In a robot joint's motor this ring carries 28 magnets on its inside and closes their magnetic circuit. Depths are from the joint's mounting face. The magnets are 5.5 mm wide, lie from 7.9 to 15.6 mm with their backs on a 64.95 mm circle, and carry roughly 1 T. An aluminium hub holds the ring from behind with a 65.06 mm seat, from 14.4 mm to a shoulder at 18 mm; up to 15.6 mm the seat is only fingers between the magnets. Outside is a fixed case bore of 68.3 mm. The ring turns at up to 2,294 rpm and passes on 1.55 N m at peak, in a dry but dusty room. 20,000 a year.

The ring has to conduct flux, so it is low-carbon steel, S235. It is turned from tube, which wastes little, with bore and outside in one chucking so that it runs true. Zinc plating keeps off rust.

The case leaves little room: 67.4 mm outside keeps 0.45 mm of running gap, and the 65 mm bore makes the wall 1.2 mm. That is thin for the magnets. Half of each one's flux, 2.75 mm × 1 T, would give 2.3 T in a ring as long as the magnets. I make it 10.5 mm long, from 7.5 to 18 mm, which spreads the flux to about 1.7 T on average and also provides the length that sits on the hub. The bore is pressed on with 0.06 mm of interference and bonded; a 0.3 mm chamfer at its rear leads it on.

The model, in CadQuery:

```python
"""Rotor ring."""

import cadquery as cq

EDGE = 0.2  # edge break
LEAD = 0.3  # lead-in at the rear of the bore
ROTOR_D = 67.4
ROTOR_BORE = 65
ROTOR_RING_Z = (7.5, 18)

front, rear = ROTOR_RING_Z
ring = (
    cq.Workplane("XY", origin=(0, 0, front))
    .circle(ROTOR_D / 2)
    .circle(ROTOR_BORE / 2)
    .extrude(rear - front)
)
ring = ring.faces("<Z").edges().chamfer(EDGE)
ring = ring.faces(">Z").edges(cq.selectors.RadiusNthSelector(-1)).chamfer(EDGE)
ring = ring.faces(">Z").edges(cq.selectors.RadiusNthSelector(0)).chamfer(LEAD)

result = ring
```
